This is the housing of a rescue spreader's control valve. Datum: front face and tool axis.

The face sits in the valve body's 68.25 mm register, 3.5 mm deep, with four M5 holes at 26 mm radius, 45° from the vertical, working ports 6.5 mm left and right, and 16 mm relief chambers 19 mm above and below that drain through the block. A 10 mm spool, necked from 1.4 to 10.2 mm either side of its middle, slides ±2.5 mm sideways, 15.5 mm back. Supply at 72 MPa enters from behind by a 10 mm axial tube; return at 8 MPa leaves around it.

A control ring turns on the block: 68.3 mm bore at 3.8–9.3 mm, 35.3 mm bore at 32.8–38.2 mm, 56.6 mm between. A 3 mm pin, pressed in from the front face and 14 mm long, stops the ring 20° either way; seen from behind, it stands 10.3 mm left of the axis and 28.2 mm below. A second such pin, 23.5 mm above the axis, reaches from 18.5 to 32.5 mm and holds the legs of the ring's centring spring, which lies round the block between 23.5 and 32.8 mm. The grip (M33x1.5, 35 mm sealing bore) stops at 58 mm. Leakage must be small. 400 a year.

Small leakage at 72 MPa means metal on metal, so the spool's bore must be hard and true. The block is 16MnCr5, turned, milled and drilled, then case-hardened. Nickel plating keeps off rust. It would narrow the bore, which is therefore honed last, to 10 mm within 0.005 mm.

The necks fix the ports: supply 4 mm on the axis, working ports 3 mm at 6 mm, returns 4 mm at 11.5 mm. In the middle position 0.6 mm of supply and 0.7 mm of return stay open, so oil circulates. At full travel they open about 3 mm. Supply and return drillings run 1.5 mm past the bore's far wall, so the oil doesn't press the spool to one side.

Drillings 13 mm above and below the axis meet others from behind and drain the relief chambers.

Outside, the steps follow the neighbours: a 68 mm flange, into which the screw heads sink, and a 34.9 mm land, both with grooves for the ring's guide rings, a 56 mm hub between them, and the grip's thread.

The model, in CadQuery:

```python
"""Valve block."""

from math import cos, radians, sin, tan
import cadquery as cq

TUBE_D = 10
LEAD = 0.45
LEAD_ANGLE = 30
GLANDS = {1.5: (1.2, 2.15, 3.15, 4.15), 2: (1.55, 3, 4.15), 3: (2.35, 4.15, 6)}  # O-ring cord: groove depth; width with no, one and two back-up rings
PASSAGE = 4
PORT = 3
FLANGE_D, FLANGE_T, HUB_D, HUB_END, BLOCK_D, BLOCK_LAND, BLOCK_L, BLOCK_SEAL, BLOCK_THREAD = 68, 9, 56, 23.5, 35, 45, 58, 40, 33
RING_SEALS = ((FLANGE_D, 5.3), (BLOCK_D, 34.5))
SCREW_R = 26
SCREW_SEAT = 4
DOWEL_D = 3
STOP_R = 30
STOP_ANGLE = 250
SPOOL_X = 15.5
SPOOL_D = 10
SPOOL_MOUTH = 26.4
SPOOL_LEAD = 1
WORK_Y, RETURN_Y, RETURN_X, SPILL_Z, SUPPLY_SOCKET = 6, 11.5, 48, 13, 12
POCKET_X = SPOOL_X - SPOOL_D / 2 - 1.5  # supply and return run on into the bore's far wall, so that the oil doesn't push the spool aside
ANCHOR_R = HUB_D / 2 - 1.5 * DOWEL_D
ANCHOR_DEPTH = 5


def polar(centre, radius, angle):
    return centre[0] + radius * cos(radians(angle)), centre[1] + radius * sin(radians(angle))


STOP = polar((0, 0), STOP_R, STOP_ANGLE)
SCREWS = [polar((0, 0), SCREW_R, a) for a in (45, 135, 225, 315)]
X = cq.Vector(1, 0, 0)
Y = cq.Vector(0, 1, 0)


def shaft(d, start, end):
    """A plain diameter along X."""
    return cq.Workplane("YZ", origin=(start, 0, 0)).circle(d / 2).extrude(end - start)


def groove(root, start, width, top=200):
    return cq.Workplane("YZ", origin=(start, 0, 0)).circle(top / 2).circle(root / 2).extrude(width)


def seal_groove(d, start, cord):
    """An O-ring's groove in a shaft that enters a bore of d."""
    return groove(d - 2 * GLANDS[cord][0], start, GLANDS[cord][1])


def drill(body, holes):
    """Holes as (mouth, direction, diameter, depth), with the drill's point."""
    for mouth, way, d, depth in holes:
        mouth = cq.Vector(*mouth)
        body = body.cut(cq.Workplane(obj=cq.Solid.makeCylinder(d / 2, depth, mouth, way)))
        point = cq.Solid.makeCone(d / 2, 0, d / 2 / tan(radians(59)), mouth + way * depth, way)
        body = body.cut(cq.Workplane(obj=point))
    return body


def lead_in(d, mouth, way, size=LEAD):
    cone = cq.Solid.makeCone(d / 2 + size, d / 2, size / tan(radians(LEAD_ANGLE)), cq.Vector(*mouth), way)
    return cq.Workplane(obj=cone)


def valve_block_blank():
    blank = (
        shaft(FLANGE_D, 0, FLANGE_T).edges("%CIRCLE").chamfer(0.4)
        .union(shaft(HUB_D, 0, HUB_END))
        .union(shaft(BLOCK_D - 0.08, 0, BLOCK_LAND))
        .union(shaft(BLOCK_THREAD, 0, BLOCK_L).faces(">X").edges().chamfer(1))
    )
    for d, start in RING_SEALS:
        blank = blank.cut(seal_groove(d, start, 1.5))
    return (
        blank
        .cut(seal_groove(BLOCK_D, BLOCK_SEAL, 2))
        .cut(groove(BLOCK_THREAD - 2.2, BLOCK_LAND, 3))
    )


BLOCK_HOLES = [
    ((BLOCK_L - SUPPLY_SOCKET, 0, 0), -X, PASSAGE, BLOCK_L - SUPPLY_SOCKET - POCKET_X),  # supply
    *[((x, y, 0), -X, d, x - floor) for d, x, floor in ((4.5, BLOCK_L, RETURN_X), (PASSAGE, RETURN_X, POCKET_X)) for y in (RETURN_Y, -RETURN_Y)],  # return
    *[((0, y, 0), X, PORT, SPOOL_X - 3) for y in (WORK_Y, -WORK_Y)],  # working ports
    *[((BLOCK_L, 0, z), -X, PASSAGE, BLOCK_L - HUB_END + 4) for z in (RETURN_Y, -RETURN_Y)],  # from the relief valves to the return
    *[((0, 0, z), X, PASSAGE, HUB_END) for z in (SPILL_Z, -SPILL_Z)]]
BLOCK_DOWELS = [((0, *STOP), X, DOWEL_D - 0.02, FLANGE_T + 1), ((HUB_END, 0, ANCHOR_R), -X, DOWEL_D - 0.02, ANCHOR_DEPTH + 1.5)]

block = (
    valve_block_blank()
    .cut(shaft(TUBE_D, BLOCK_L - SUPPLY_SOCKET, BLOCK_L))
    .cut(lead_in(TUBE_D, (BLOCK_L, 0, 0), -X))
    .cut(cq.Workplane("XZ").center(SPOOL_X, 0).circle(SPOOL_D / 2).extrude(FLANGE_D, both=True))
)
for side in (1, -1):
    mouth = (SPOOL_X, side * (SPOOL_MOUTH + SPOOL_LEAD / tan(radians(LEAD_ANGLE))), 0)
    block = block.cut(lead_in(SPOOL_D, mouth, Y * -side, SPOOL_LEAD))
block = drill(block, BLOCK_HOLES + BLOCK_DOWELS)
block = (
    block.copyWorkplane(cq.Workplane("YZ", origin=(HUB_END, 0, 0)))
    .pushPoints(SCREWS)
    .cboreHole(5.5, 9, HUB_END - SCREW_SEAT, HUB_END)
)

result = block
```
